Design the support under a soft fuel tank in a jet pod; the same part must serve the left and right tanks, whose outlets are mirrored, so 24 are needed a year. The tank is 300 mm wide, 240 long and 390 high with 25 mm rounded edges, weighs 22 kg full, and is strapped down between two upright ribs 388 mm apart; from a datum on its base level, midway between the ribs, its middle lies 65 mm forward, its outlet valve hangs down at 70 mm to one side and 65 forward, and M5 screws come through the ribs at 75 mm to either side, 13.4 below. A hard landing brings about 10 g, or 2.2 kN, and nothing sharp may face the tank.

A folded tray does it: 1.52 mm 5052-H32 sheet, laser-cut and bent, with no tooling.

The long sides fold up 35 mm and stand 301 mm apart inside, so the 300 mm tank drops in and cannot shift sideways. Its rounded edges clear the bends.

The ends fold down against the ribs. Their clinch nuts then sit below the floor, and no nut or screw tip faces the tank. Four screws share 2.2 kN; as the tank sits forward, each front one takes about 730 N.

Six 80 mm holes in two rows, 70 mm to either side, lighten the floor by about 0.12 kg. The front pair lies 65 mm ahead of the middle, so the outlet valve passes through one or the other, and one pattern serves both tanks.

The rims of these holes and the free edges of the long sides face the soft tank, and the laser leaves them square, which could cut it. So they are deburred and rounded to 0.5 mm on both faces, by hand on the flat blank, before it is bent. The four nut holes stay square, since a clinch nut needs the full edge of its hole to grip.

CAD program (FreeCAD, mm):

```python
"""Tank cradle."""

import math

import FreeCAD as App
import Part
from FreeCAD import Vector

SHEET = 1.52
SHEET_BEND = 1.6
CLINCH_HOLE = {4: 5.4, 5: 6.4}
SIDES = (1, -1)  # right, left
FRONT, REAR = -1, 1
BEAM_HIGH = 63.5
CROSS_BEAM = (38.1, BEAM_HIGH, 1.2)
CROSS_Y = {FRONT: -255, REAR: 95}
TANK = (300, 240, 390)
TANK_CORNER = 25
CRADLE_LIP, CRADLE_END, CRADLE_SCREW = 35, 24, (75, -13.4)
CRADLE_WINDOWS, CRADLE_WINDOW_D = [(x, y) for x in (-70, 70) for y in (-65, 35, 135)], 80
X = Vector(1, 0, 0)
Y = Vector(0, 1, 0)
Z = Vector(0, 0, 1)


def holes(shape, places, d, depth, proud=0):
    """Drills down from each place, starting proud of it."""
    return shape.cut([Part.makeCylinder(d / 2, depth + proud, point + up * proud, up * -1) for point, up in places])


def upstand(angle, reach, wide, high, t, r, corner, way=1, level=0):
    """A square flange on a sheet whose inner face is z = level; reach is its outer face, high its edge."""
    start = reach - t - r
    half = math.sqrt(0.5)

    def at(x, z):
        return Vector(start + x, -wide / 2, z)

    profile = Part.Wire([
        Part.Arc(at(0, 0), at(r * half, r - r * half), at(r, r)).toShape(),
        Part.LineSegment(at(r, r), at(r, high)).toShape(),
        Part.LineSegment(at(r, high), at(r + t, high)).toShape(),
        Part.LineSegment(at(r + t, high), at(r + t, r)).toShape(),
        Part.Arc(at(r + t, r), at((r + t) * half, r - (r + t) * half), at(0, -t)).toShape(),
        Part.LineSegment(at(0, -t), at(0, 0)).toShape(),
    ])
    flange = Part.Face(profile).extrude(Y * wide)
    corners = [e for e in flange.Edges if e.CenterOfMass.z > high - 0.01 and e.Length < 2 * t]
    flange = flange.makeFillet(corner, corners)
    turn = App.Rotation(Z, angle) * App.Rotation(X, 0 if way > 0 else 180)
    return flange.transformed(App.Placement(Z * level, turn).toMatrix())


def rib_y(end):
    """The face of a rib that lies on its cross beam."""
    return CROSS_Y[end] + end * CROSS_BEAM[0] / 2


CRADLE_LONG = rib_y(REAR) - rib_y(FRONT)


def tray(wide, long, lip, gap=4):
    """A floor with its top at z = 0 and a lip along each side, which ends a gap of bend radii from each corner; the sizes are outside ones."""
    corner = SHEET + SHEET_BEND
    floor_wide, floor_long = wide - 2 * corner, long - 2 * corner
    floor = Part.makeBox(floor_wide, floor_long, SHEET, Vector(-floor_wide / 2, -floor_long / 2, -SHEET))
    lips = [upstand(angle, wide / 2, long - 2 * gap * corner, lip, SHEET, SHEET_BEND, 6) for angle in (0, 180)]
    return floor.multiFuse(lips)


CRADLE_WIDE = TANK[0] + 2 * SHEET + 1
CRADLE_NUTS = [(Vector(way * CRADLE_SCREW[0], end * (CRADLE_LONG / 2 - SHEET), CRADLE_SCREW[1]), Y * -end) for end in (FRONT, REAR) for way in SIDES]


def make_tank_cradle():
    """Its ends are folded down, so that no screw faces the bladder."""
    # The windows' rims and the lips' free edges are rounded to 0.5 on both faces of the flat blank, the nuts' holes are not; the rounding is not drawn
    part = tray(CRADLE_WIDE, CRADLE_LONG, CRADLE_LIP)
    ends = [
        upstand(angle, CRADLE_LONG / 2, TANK[0] - 2 * TANK_CORNER, CRADLE_END, SHEET, SHEET_BEND, 10, -1, -SHEET)
        for angle in (90, 270)
    ]
    part = part.multiFuse(ends).removeSplitter()
    part = holes(part, CRADLE_NUTS, CLINCH_HOLE[5], 2 * SHEET, SHEET)
    part = holes(part, [(Vector(x, y, 0), Z) for x, y in CRADLE_WINDOWS], CRADLE_WINDOW_D, 2 * SHEET, SHEET)
    return part


result = make_tank_cradle()
Part.show(result)
```
